Closes the gap between a mower's floating outer shell and its fixed head. Datum: ground under the rear axle, nose −y, mm.

- Shell: ASA, 3.5 thick, ring-shaped. The liner follows its inside and moves with it, 5 sideways and in reverse, 8 rearward in a bump.
- Screw bosses, 2.9 screws with 7.5 collars: (0,−414,143), (±168,−215,146), (±139,45,224), (0,140,229).
- Passing through: skirt bosses (±182.5,−192), (±182.5,−299), (±153,−391), (±60,−426.5); bumper bosses (±85,152), (±140,131); magnet bosses (±45,105); feet (±145,−300), (±139,95); aerial's washer (102,115), 30 across; rain sensors (−99,107), (−99,122).
- It carries two sensor magnets at (±60,−376,175.5), 3.5 screws.
- Fixed: the head's foot, 238 wide from y −373 to 74 at z 197; the body's cover, whose nose is at y −390, z 164; the cover's front screws (±30,−385.5), heads up to z 168.4; the casters' lift magnets (±128,−350), 20 across, top at z 154.
- Sun and rain; no load but its weight.
- 50,000 a year.

The liner carries almost nothing, so I mould it in black PP, which is light and cheap. A collar, 3 mm thick at the tail and up to 4.6 mm along the sides of the front half, runs in from the shell's opening toward the head and hides the gap. Outside it the liner lies 0.3 mm under the shell.

PP and ASA shrink and swell differently, by an estimated 0.3%. Six round holes would bind over this length. Only the nose's screw cup is round. The other five are slots that point at it, with play each way of 0.35% of their distance: 554 x 0.0035 = 1.9 mm at the tail. The screws' wide collars bridge the slots.

The round cup is at the nose for two reasons: the sensor magnets are there, and so is the tightest gap in a head-on bump. In a full bump the liner comes right up to the cover's nose. The wall is 3.2 mm in general but 2.4 mm there, and it would touch without that.

Over the casters a closed liner wouldn't clear. At rest it would stand about 5.0 mm from the edge of each lift magnet, but a push of 5 sideways and 3 rearward at once brings it 5 x 0.94 + 3 x 0.35 = 5.7 mm nearer, so it would strike by about 0.7 mm. The liner therefore has an opening, 24 mm across, over the outer edge of each magnet, at (±142,−357); the shell hides them.

The openings for the shell's bosses and feet are wider than what passes through, 13.8 mm or more at the rear, because the liner drifts most there. A small flat at the tail takes the sprue.

CAD program (build123d, mm):

```python
"""Liner."""

import functools
import math
from build123d import *

SIDES = (1, -1)
WALL = 3.5
LEAST_DRAFT = 0.6
DRAFT = 1
CASE_SCREW = (3.5, 13)
BELT_Z = 118
SHELL_ROWS = [
    ((0, -390, 184), (0, -437, 123), (0, -437.5, BELT_Z), 2, 3),
    ((45, -390, 184), (58, -437, 123), (58, -437.5, BELT_Z), 2, 3),
    ((84, -389, 184), (103, -437, 123), (103, -437.5, BELT_Z), 2, 3),
    ((112, -388, 184), (145, -437, 123), (145.5, -437.5, BELT_Z), 1, 2),
    ((120, -361, 186), (162, -397, 123), (162.5, -397, BELT_Z), 1, 2),
    ((129, -326, 189), (183, -345, 123), (183.5, -345, BELT_Z), 1, 2),
    ((136, -300, 191), (193, -322, 123), (193.5, -322, BELT_Z), 2, 3),
    ((137, -275, 194), (193, -295, 123), (193.5, -295, BELT_Z), 2, 3),
    ((137, -240, 199), (193, -250, 123), (193.5, -250, BELT_Z), 2, 3),
    ((136, -200, 205), (193, -205, 123), (193.5, -205, BELT_Z), 2, 3),
    ((135, -165, 210), (193, -168, 123), (193.5, -166, BELT_Z), 2, 3),
    ((134, -140, 214), (193, -146, 123), (193.5, -142, BELT_Z), 2, 2),
    ((134, -126, 216), (193, -137, 123), (195, -131, BELT_Z), 2, 1),
    ((133, -114, 217), (194, -133, 131), (200, -125, BELT_Z), 1, -2),
    ((133, -100, 219), (193, -127, 154), (201, -120, 152), -2, -10),
    ((132, -82, 222), (189, -104, 195), (202, -98, 190), -10, -9),
    ((130, -56, 226), (185, -68, 226), (202, -64, 219), -4, -1),
    ((128, -22, 232), (182, -24, 242), (202, -22, 234), 0, 1),
    ((127, 2, 237), (180, 24, 241), (202, 22, 234), 1, 1),
    ((125, 24, 239), (176, 68, 233), (202, 64, 219), 1, 1),
    ((116, 40, 240), (171, 96, 230), (203, 95, 194), 1, 2),
    ((109, 51, 240), (165, 112, 230), (203, 108, 175), 1, 2),
    ((104, 59, 241), (160, 120, 230), (201, 112, 175), 1, 2),
    ((96, 72, 241), (143, 140, 233), (172, 140, 190), 1, 1),
    ((85, 90, 242), (108, 164, 236), (120, 174, 209), 1, 1),
    ((64, 90, 243), (76, 176, 238), (78, 187, 216), 1, 1),
    ((34, 90, 244), (40, 176, 239), (40, 188, 216.5), 1, 1),
    ((0, 90, 244), (0, 176, 239), (0, 188, 216.5), 1, 1),
]
SKIRT_SCREWS = [(182.5, -192), (182.5, -299), (153, -391), (60, -426.5)]
BUMPER_SCREWS = [(85, 152, 204), (140, 131, 194)]  # x, y, top of the lug
ANTENNA_AT = (102, 115)
STUDS = [(-99, 107), (-99, 122)]
COLLAR_T = 3
COLLAR_ROWS = [
    (0, -371, 195), (42, -371, 195), (78, -370.5, 195), (100, -370, 195), (106, -349, 195), (113, -320, 195), (118, -298, 195),
    (122, -275, 194), (126, -240, 196), (125, -200, 202), (124, -165, 207), (123, -140, 211), (123, -126, 213), (123, -114, 214),
    (123, -100, 215), (122, -82, 218), (121, -56, 221), (121, -22, 226), (120, 2, 230), (119, 21, 232), (111, 37, 233),
    (104, 48, 233), (99, 56, 233), (91, 69, 234), (82, 85, 235), (62, 84, 237), (33, 84, 238), (0, 84, 238),
]
LINER_T, LINER_NOSE_T, LINER_GAP, LINER_SPAN = 3.2, 2.4, 0.3, (0.08, 0.94)
LINER_SCREWS = [(0, -414, 143), (168, -215, 146), (139, 45, 224), (0, 140, 229)]  # x, y, end of the shell's boss
LINER_CUP, LINER_DRIFT = (11.4, 6.6, 3.3), 0.0035  # across a cup, its hollow and its screw's hole; a slot's play each way, as a share of its distance from the nose's cup
LINER_SPRUE, LINER_TOP = (0, 94), 240.2  # a flat for the sprue
LINER_SOCKETS = [(54, 76, -420, -410, 134), (155, 167, -206, -176, 147)]  # x from, x to, y from, y to, underside
LINER_OPENING = (142, -357)  # over the outer edge of a caster's lift magnet
BUMP_STROKE = 8
FRONT_FOOT, REAR_FOOT = (145, -300), (139, 95)
FRONT_MAGNET, REAR_MAGNET = (60, -376, 175.5), (45, 105, 207)  # x, y, end of the boss
TUB_PLAN = [(104, -380, 22), (118, -230, 200), (118, 131, 16)]
COVER_SCREWS = [(30, -385.5), (119, -295), (125, -210), (125, -130), (125, -52), (125, 52), (85, 138)]


def tan(degrees):
    return math.tan(math.radians(degrees))


def both(points):
    """The places on the left, and their mirror images on the right."""
    return [(s * p[0], *p[1:]) for p in points for s in (SIDES if p[0] else (1,))]


def mirrored(corners, side):
    return list(corners) if side > 0 else [(-p[0], *p[1:]) for p in reversed(corners)]


def outline(corners, z=0.0, inset=0.0):
    """A closed outline at height z through corners (x, y, radius), counter-clockwise, moved inward by inset."""
    arcs = []
    for before, (x, y, r), after in zip(corners[-1:] + corners[:-1], corners, corners[1:] + corners[:1]):
        at = Vector(x, y, z)
        u, v = (at - Vector(*before[:2], z)).normalized(), (Vector(*after[:2], z) - at).normalized()
        turn = math.atan2(u.cross(v).Z, u.dot(v))
        inward = Vector(-u.Y - v.Y, u.X + v.X).normalized()
        at += inward * (inset / math.cos(turn / 2))
        r = max(r - math.copysign(1, turn) * inset, 0.3)
        leg, rise = r * abs(math.tan(turn / 2)), math.copysign(r / math.cos(turn / 2) - r, turn)
        arcs.append((at - u * leg, at + inward * rise, at + v * leg))
    return Wire([e for a, b in zip(arcs, arcs[1:] + arcs[:1]) for e in (Edge.make_three_point_arc(*a), Edge.make_line(a[2], b[0]))])


def oblong(x0, x1, y0, y1, r):
    return [(x1, y0, r), (x1, y1, r), (x0, y1, r), (x0, y0, r)]


def stack(*outlines):
    return Solid.make_loft(outlines, ruled=True)


def prism(corners, z0, z1, inset=0.0, draft=0.0):
    """The outline drawn from z0 to z1; it narrows on the way by draft."""
    if not draft:
        return Solid.extrude(Face(outline(corners, z0, inset)), (0, 0, z1 - z0))
    return stack(outline(corners, z0, inset), outline(corners, z1, inset + abs(z1 - z0) * tan(draft)))


def block(x0, x1, y0, y1, z0, z1):
    return Solid.make_box(abs(x1 - x0), abs(y1 - y0), abs(z1 - z0), Plane((min(x0, x1), min(y0, y1), min(z0, z1))))


def post(at, d, z0, z1, draft=0.0):
    """A round post, d across at z0; it widens toward z1 by draft."""
    plane, high = Plane((*at[:2], z0), z_dir=(0, 0, z1 - z0)), abs(z1 - z0)
    return Solid.make_cone(d / 2, d / 2 + high * tan(draft), high, plane) if draft else Solid.make_cylinder(d / 2, high, plane)


def turned(profile, at=(0, 0)):
    """The profile (r, z) revolved about an upright axis."""
    return Solid.revolve(Face(Wire.make_polygon([(r, 0, z) for r, z in profile])), 360, Axis.Z).moved(Location((*at[:2], 0)))


def bore(at, d, mouth, end, lead=0.4, draft=0.0):
    """A hole from its mouth to its end, with a lead-in."""
    way = math.copysign(1, end - mouth)
    return turned([(0, mouth), (d / 2 + lead, mouth), (d / 2, mouth + way * lead), (d / 2 - abs(end - mouth) * tan(draft), end), (0, end)], at)


def boss(at, screw, tip, root):
    """A boss for a thread-forming screw."""
    return post(at, round(screw[0] * 4.2) / 2, tip, root, DRAFT)


def cored(at, d, seat, mouth, end, lead=0.3):
    """A hole that is straight as deep as it grips, and drafted from there to its end."""
    way, rest = math.copysign(1, end - mouth), abs(end - mouth) - seat
    return turned([(0, mouth), (d / 2 + lead, mouth), (d / 2, mouth + way * lead), (d / 2, mouth + way * seat), (d / 2 - rest * tan(LEAST_DRAFT), end), (0, end)], at)


def pilot(at, screw, mouth, end):
    d = round(0.8 * screw[0], 1)
    return cored(at, d, screw[1] - WALL, mouth, end) if abs(end - mouth) > screw[1] else bore(at, d, mouth, end, 0.3)


def one(shape):
    """The largest solid of a result."""
    return max((s for p in (shape if isinstance(shape, list) else [shape]) for s in p.solids()), key=lambda s: s.volume)


def rail(rows, closed=True):
    """The smooth curve that a control polygon gives."""
    rows = [Vector(p) for p in rows]
    points = [(rows[k - 1] + p * 4 + rows[(k + 1) % len(rows)]) / 6 for k, p in enumerate(rows)]
    if closed:
        return Edge.make_spline(points, periodic=True, parameters=list(range(len(rows) + 1)))
    return Edge.make_spline([rows[0], *points[1:-1], rows[-1]], [rows[1] - rows[0], rows[-1] - rows[-2]], parameters=list(range(len(rows))), scale=False)


def band(*rails):
    """The face that is lofted through these rails."""
    return Shell.make_loft([Wire([r]) for r in rails], ruled=len(rails) == 2).face()


def closed_up(faces):
    solid = Solid(Shell(faces))
    return solid if solid.volume > 0 else Solid(Shell([-face for face in faces]))


def round_trip(half):
    """The rows of the left half, and their mirror images back to the nose."""
    return [Vector(p) for p in half] + [Vector(-p.X, p.Y, p.Z) for p in map(Vector, half[-2:0:-1])]


def run(rows, k):
    return (rows[(k + 1) % len(rows)] - rows[k]).normalized() + (rows[k] - rows[k - 1]).normalized()


def shell_line(k):
    return round_trip([row[k] for row in SHELL_ROWS])


def shell_course(t):
    """Control rows of the shell's outer face, and their normals: t is 0 at the opening and 1 at the shoulder."""
    top, shoulder = shell_line(0), shell_line(1)
    rows, across = [], []
    for k, (a, b, (*_, p, q)) in enumerate(zip(top, shoulder, SHELL_ROWS + SHELL_ROWS[-2:0:-1])):
        up = (b - a).cross(run(top, k) + run(shoulder, k)).normalized()
        rows.append(a + (b - a) * t + up * (3 * t * (1 - t) * (p * (1 - t) + q * t)))
        across.append(b - a + up * (3 * p * (1 - t) * (1 - 3 * t) + 3 * q * t * (2 - 3 * t)))
    return rows, [way.cross(run(rows, k)).normalized() for k, way in enumerate(across)]


def inward(rows, k):
    way = run(rows, k)
    return Vector(-way.Y, way.X).normalized()


@functools.cache
def shell_net(depth):
    """Six courses from the opening to the lower edge, at a depth under the outer face."""
    courses, normals = map(list, zip(*(shell_course(k / 4) for k in range(5))))
    top, shoulder, edge = courses[0], courses[-1], shell_line(2)
    rim = [(e - s).cross(run(edge, k) + run(shoulder, k)).normalized() for k, (s, e) in enumerate(zip(shoulder, edge))]
    rim = [Vector(n.X, n.Y).normalized() if e.Z == BELT_Z else n for n, e in zip(rim, edge)]
    normals[-1] = [(n + m) / (1 + n.dot(m)) for n, m in zip(normals[-1], rim)]
    normals[0] = [n - inward(top, k) * max(n.dot(inward(top, k)) + 0.1, 0) for k, n in enumerate(normals[0])]  # draft on the opening's edge
    return [[p - n * depth for p, n in zip(*pair)] for pair in zip(courses + [edge], normals + [rim])]


def shell_faces(depth):
    rails = [rail(rows) for rows in shell_net(depth)]
    return [band(*rails[:5]), band(*rails[4:])]


def under(rows, faces):
    """The room under faces that run from the first to the last of rows."""
    lid, floor = ([Vector(p.X * f, (p.Y + 150) * f - 150, z) for p in r] for r, f, z in ((rows[0], 0.5, 260), (rows[-1], 1.05, 90)))
    ends = [rail(lid), rail(floor)]
    return closed_up([*faces, band(ends[0], rail(rows[0])), band(rail(rows[-1]), ends[1]), *(Face(Wire([e])) for e in ends)])


def under_skin(posts, depth):
    """Each post ends parallel to the shell's outer face, at a depth under it."""
    skin, ended = shell_faces(0)[0], []
    for solid in posts:
        point, normal = skin.find_intersection_points(Axis((solid.center().X, solid.center().Y, 0), (0, 0, 1)))[0]
        normal *= math.copysign(1, normal.Z)
        ended.append(one(solid - Plane(point - normal * depth, z_dir=normal) * block(-200, 200, -200, 200, 0, 200)))
    return ended


STUD_DISH = oblong(STUDS[0][0] - 6, STUDS[0][0] + 6, STUDS[0][1] - 6.5, STUDS[1][1] + 6.5, 5.5)


@functools.cache
def liner_net(share):
    """The collar's two courses, then five under the shell to the outer edge; share is 0 on the upper face and 1 on the lower."""
    (first, last), depth = LINER_SPAN, WALL + LINER_GAP
    top = shell_net(WALL)[0]
    drop = [Vector(0, 0, COLLAR_T / max(n.Z, 0.65)) for n in shell_course(first)[1]]
    collar = [(round_trip(COLLAR_ROWS), 0.4), ([p - Vector(0, 0, LINER_GAP) for p in top], 0)]
    net = [[p - (drop[k] - inward(top, k) * lean) * share for k, p in enumerate(course)] for course, lean in collar]
    for k in range(5):
        rows, normals = shell_course(first + (last - first) * k / 4)
        ways = [n - inward(rows, j) * max(n.dot(inward(rows, j)) + 0.1, 0) for j, n in enumerate(normals)]  # draft on the outer edge
        net.append([p - n * depth - way * (share * (LINER_NOSE_T if p.Y < TUB_PLAN[0][1] else LINER_T)) for p, n, way in zip(rows, normals, ways)])
    return net


def liner_faces(share):
    rails = [rail(rows) for rows in liner_net(share)]
    return [band(*rails[:2]), band(*rails[1:3]), band(*rails[2:])]


def liner_edge(course):
    return band(*(rail(liner_net(share)[course]) for share in (0, 1)))


def liner_slot(at, d, z0, z1):
    """A drafted post, d across at z0. At the nose's cup, which locates the liner, it is round; elsewhere it is a slot that points there, so that the distance needn't be held."""
    away = Vector(*at[:2]) - Vector(*LINER_SCREWS[0][:2])
    if not away.length:
        return post(at, d, z0, z1, DRAFT)
    r, play = d / 2, LINER_DRIFT * away.length
    return Plane((*at[:2], 0), x_dir=away, z_dir=(0, 0, 1)) * prism(oblong(-r - play, r + play, -r, r, r - 0.05), z0, z1, 0, -DRAFT)


@functools.cache
def liner_features():
    """The sprue's flat, the screws' cups, the four sockets and the front magnets' bosses; the cups' hollows; the pilot holes and the openings for the shell's bosses."""
    seats, room = both(LINER_SCREWS), under(liner_net(0.5)[:3], liner_faces(0.5)[:2])
    frames = [(mirrored(oblong(*plan, 2.8), s), z) for *plan, z in LINER_SOCKETS for s in SIDES]
    sockets = [one(prism(plan, z, z + 30, 0.3, -LEAST_DRAFT) - prism(plan, z - 1, z + 31, 2, LEAST_DRAFT)) for plan, z in frames]
    cup_d, hollow_d, hole_d = LINER_CUP
    hanging = under_skin([liner_slot(p, cup_d, p[2] - LINER_T, p[2] + 25) for p in seats] + sockets, WALL + LINER_GAP + LINER_NOSE_T / 2)
    hanging += [one(boss(p, CASE_SCREW, p[2], 200) & room) for p in both([FRONT_MAGNET])]
    hollows = [one(liner_slot(p, hole_d, p[2] - LINER_T, p[2] + 1) + liner_slot(p, hollow_d, p[2], p[2] + 25)) for p in seats]
    rounds = [(p, 13, 120) for p in both(SKIRT_SCREWS)] + [(p, 14.5, 220) for p in both(BUMPER_SCREWS + [REAR_MAGNET])]
    rounds += [(p, 20, 152) for p in both([FRONT_FOOT])] + [(p, 15.5, 220) for p in both([REAR_FOOT])] + [(ANTENNA_AT, 53, 220)]
    rounds += [((x, y - BUMP_STROKE), 13, 150) for x, y in both(COVER_SCREWS[:1])]  # in a bump they pass over the cover's front screws
    rounds += [(p, 24, 135) for p in both([LINER_OPENING])]  # in an oblique push the liner would strike the lift magnets
    holes = [post(p, d, z, z + 40, -DRAFT) for p, d, z in rounds] + [prism(STUD_DISH, 225, 245, -4.2, DRAFT)]
    holes += [pilot(p, CASE_SCREW, p[2], p[2] + 11.5) for p in both([FRONT_MAGNET])]
    return post(LINER_SPRUE, 7, LINER_TOP, LINER_TOP - 1.5, 10), hanging, hollows, holes


flat, hanging, hollows, holes = liner_features()
with BuildPart() as liner:
    add(closed_up([*liner_faces(0), liner_edge(-1), *liner_faces(1), liner_edge(0)]))
    add([flat, *hanging])
    add(hollows + holes, mode=Mode.SUBTRACT)

result = liner.part
```
